This piece links the shin tube of a prosthetic leg to the alignment pyramid on its foot. A prosthetist tilts the tube on the pyramid and locks it.

Heights are above the pyramid's seat, along the tube.
- Pyramid: dome of 21.5 mm radius, centred 12.1 mm below the seat; post 20 mm across and 17 high. Tilt 7 degrees each way.
- Four M8 x 14 set screws, 90 degrees apart, tightened to 15 N m. Their tips bear on the flanks 13 mm up and 7.75 mm from the axis, square to flanks that lean 14 degrees outward toward the top.
- Aluminium tube: its end lies 26 mm up. Outside 34 mm, bore 29 mm for the first 31 mm, mouth chamfered 1.6 mm. Strain gauges sit in the bore from 61 mm up.
- Bending 216 N m at each step, 360 N m in a stumble.
- Sweat and damp. Low weight matters.
- Yearly need: 3,000.

Two joints meet here: a cup that set screws try to burst, and a spigot bonded in a thin tube. Stainless 420, tempered to a yield strength of about 750 MPa, holds the threads and resists sweat. I turn spigot and cup, mill the pockets and drill the screw holes in a jig.

The cup is 42.5 mm across with a 28 mm bore, which leaves 7 mm for the M8 threads and room for the tilted post. Between the screws, four pockets thin the wall to 2.75 mm, and to 2 at their top, since only the threads need its full thickness. What is left must still hold the screws' thrust: at 15 N m they make 600 MPa in the cup, of the 750, so they are tightened with a torque wrench.

The spigot is 28.9 mm across, for a thin bond line in the 29 mm bore, and 30 long, so it ends 5 mm below the gauges. At its root the bore is 22 mm: 360 N m over 1,574 mm³ make 229 MPa. From there the bore widens to 27.5 mm, since the tube takes over the moment. A 1.6 mm root radius fits inside the chamfer of the tube's mouth, and the shoulder carries the weight directly.

The model, in CadQuery:

```python
"""Pyramid receiver."""

import math
import cadquery as cq

BOND = 0.1  # glue line, on the diameter
DOME_R, DOME_FOOT, DOME_LAND = 21.5, 17.2, 0.8
DOME_CENTRE = DOME_LAND - math.sqrt(DOME_R**2 - DOME_FOOT**2)
PYRAMID_NECK = 12.3
PYRAMID_FLANK = 14
PYRAMID_ROOT = 6.6
PYRAMID_GRIP = 13
SET_SCREW = 8
SET_TURNS = (0, 90, 180, 270)
CUP_BORE, CUP_SEAT = 28, 31
CUP_POCKETS = (20, 18.5, 12, 20)  # between the set screws: the cutter's size, reach from the axis, lower and upper end


def on_dome(r):
    return r, DOME_CENTRE + math.sqrt(DOME_R**2 - r * r)


CUP_LIP = on_dome(CUP_SEAT / 2)[1]
TUBE_D = 34
TUBE_SEAT = (29, 31)
RECEIVER_D, RECEIVER_SHOULDER = 42.5, 26
RECEIVER_BORE, RECEIVER_FILLET = (22, 27.5), 1.6  # at the spigot's root and at its end
RECEIVER_TOP = RECEIVER_SHOULDER + TUBE_SEAT[1] - 1
RECEIVER_SPIGOT = (TUBE_SEAT[0] - BOND) / 2


def set_screw_holes():
    """A set screw's tip bears on the middle of each of the pyramid's flanks."""
    half = PYRAMID_NECK / 2 + (PYRAMID_GRIP - PYRAMID_ROOT) * math.tan(math.radians(PYRAMID_FLANK))
    tilt = math.radians(PYRAMID_FLANK)
    flank = cq.Plane(origin=(half, 0, PYRAMID_GRIP), xDir=(0, 1, 0), normal=(math.cos(tilt), 0, -math.sin(tilt)))
    hole = cq.Workplane(flank).circle(SET_SCREW / 2).extrude(20)
    return [hole.rotate((0, 0, 0), (0, 0, 1), turn) for turn in SET_TURNS]


def cup_pockets():
    """They take out the metal that the set screws don't need."""
    d, reach, low, high = CUP_POCKETS
    pocket = cq.Workplane("XY", origin=(0, 0, low)).center(reach - d / 2, 0).circle(d / 2).extrude(high - low)
    return [pocket.rotate((0, 0, 0), (0, 0, 1), turn + 45) for turn in SET_TURNS]


fillet_mid = RECEIVER_FILLET * (1 - math.sqrt(0.5))

receiver = (
    cq.Workplane("XZ")
    # outside, from the bottom up
    .moveTo(RECEIVER_D / 2 - 2, CUP_LIP)
    .lineTo(RECEIVER_D / 2, CUP_LIP + 2)
    .lineTo(RECEIVER_D / 2, 19)
    .lineTo(TUBE_D / 2 + 0.5, RECEIVER_SHOULDER)
    .lineTo(RECEIVER_SPIGOT + RECEIVER_FILLET, RECEIVER_SHOULDER)
    .threePointArc(
        (RECEIVER_SPIGOT + fillet_mid, RECEIVER_SHOULDER + fillet_mid),
        (RECEIVER_SPIGOT, RECEIVER_SHOULDER + RECEIVER_FILLET),
    )
    .lineTo(RECEIVER_SPIGOT, RECEIVER_TOP - 0.4)
    .lineTo(RECEIVER_SPIGOT - 0.4, RECEIVER_TOP)
    # bore, from the top down to the domed seat
    .lineTo(RECEIVER_BORE[1] / 2, RECEIVER_TOP)
    .lineTo(RECEIVER_BORE[1] / 2 - 0.7, RECEIVER_SHOULDER + 14)
    .lineTo(RECEIVER_BORE[0] / 2, RECEIVER_SHOULDER + 2)
    .lineTo(RECEIVER_BORE[0] / 2, RECEIVER_SHOULDER - 3)
    .lineTo(CUP_BORE / 2, CUP_POCKETS[3])
    .lineTo(*on_dome(CUP_BORE / 2))
    .threePointArc(on_dome((CUP_BORE + CUP_SEAT) / 4), on_dome(CUP_SEAT / 2))
    .close()
    .revolve(360, (0, 0, 0), (0, 1, 0))
)

for tool in cup_pockets() + set_screw_holes():
    receiver = receiver.cut(tool)

result = receiver
```
